Needed: 600 a year of a piece that holds a pair of angular contact bearings in an aluminium housing, in an electric actuator. The datum is the rear face of the pair.

1. Outer rings: 22 mm outside, 19 mm bore. The inner rings, 12.5 mm outside, turn at 3,000 rpm and must stay free.
2. The pair's width varies slightly from set to set. It must be clamped without shims.
3. Housing thread: M24 x 1, from 0.5 mm ahead of the datum to the housing's end, 7 mm behind it.
4. An 11.5 mm sleeve turns with the shaft through the middle. Grease should stay in and dust out, without rubbing.
5. A 17 mm lock nut turns with the shaft from 7.5 mm behind the datum.
6. Thrust on the piece: 680 N in use, 3,500 N in a crash.

Because the bearings' width varies, the clamp has to travel until it seats, so I make it a ring nut. It is turned from C45 and blackened. Nose, thread and bore are cut in one chucking, which keeps the nose square to the thread.

The nose tapers from 22 to 24 mm over its first 2 mm, so the full thread starts well behind the end of the housing's thread. Its face is relieved inside 18.5 mm by 0.5 mm: it presses on the outer ring and clears the inner one.

At 6.5 mm long, it ends 0.5 mm inside the housing and 1 mm short of the lock nut. Four full turns engage. In a crash they see 3,500 / (π × 24 × 4 / 2) = 23 MPa of shear, which the aluminium thread takes easily.

The 12 mm bore leaves 0.25 mm round the sleeve as a gap seal. Two 2.5 mm holes in the rear face take a pin spanner.

The model, in FreeCAD:

```python
"""Bearing gland. A ring nut that clamps the outer rings, whatever their width; z = 0 is the face of its nose."""

from math import cos, radians, sin, tan
import FreeCAD as App
import Part
from FreeCAD import Vector

LEAD_IN = 0.5
DRILL_POINT = 140
PIN_HOLE_D = 2.5
PIN_HOLE_DEEP = 2.5
GAP_SEAL_D, BEARING_RELIEF_D, BEARING_RELIEF = 12, 18.5, 1  # the bore closes round the shaft's sleeve as a gap seal
BEARING_D = 22
GLAND_M, GLAND_L, GLAND_NOSE, GLAND_PIN_PCD = 24, 6.5, 2, 17.5  # a ring nut M24 x 1


def bolt_circle(d, start=0):
    return [(d / 2 * cos(radians(start + a)), d / 2 * sin(radians(start + a))) for a in range(0, 360, 90)]


GLAND_PINS = bolt_circle(GLAND_PIN_PCD)[1::2]


def half_section(points):
    """The half section of a round piece, from (diameter, z) corners."""
    corners = [Vector(d / 2, 0, z) for d, z in points]
    return Part.Face(Part.makePolygon(corners + corners[:1]))


def point_length(d):
    return d / 2 / tan(radians(DRILL_POINT / 2))


def pin_hole():
    """A drilled hole for a pin spanner that runs down from z = 0."""
    section = half_section([(0, 0), (PIN_HOLE_D, 0), (PIN_HOLE_D, -PIN_HOLE_DEEP), (0, -PIN_HOLE_DEEP - point_length(PIN_HOLE_D))])
    return section.revolve(Vector(0, 0, 0), Vector(0, 0, 1), 360)


def rear(z, spots):
    """Places for holes that enter a face which looks to the rear, along +z."""
    return [Vector(x, y, z) for x, y in spots]


c, relief = LEAD_IN, BEARING_RELIEF / 2
gland = half_section([(GAP_SEAL_D, relief), (BEARING_RELIEF_D, relief), (BEARING_RELIEF_D, 0), (BEARING_D, 0), (GLAND_M, GLAND_NOSE),
                      (GLAND_M, GLAND_L - c), (GLAND_M - 2 * c, GLAND_L), (GAP_SEAL_D, GLAND_L)]).revolve(Vector(0, 0, 0), Vector(0, 0, 1), 360)
for place in rear(GLAND_L, GLAND_PINS):
    gland = gland.cut(pin_hole().translated(place))

result = gland
Part.show(result)
```
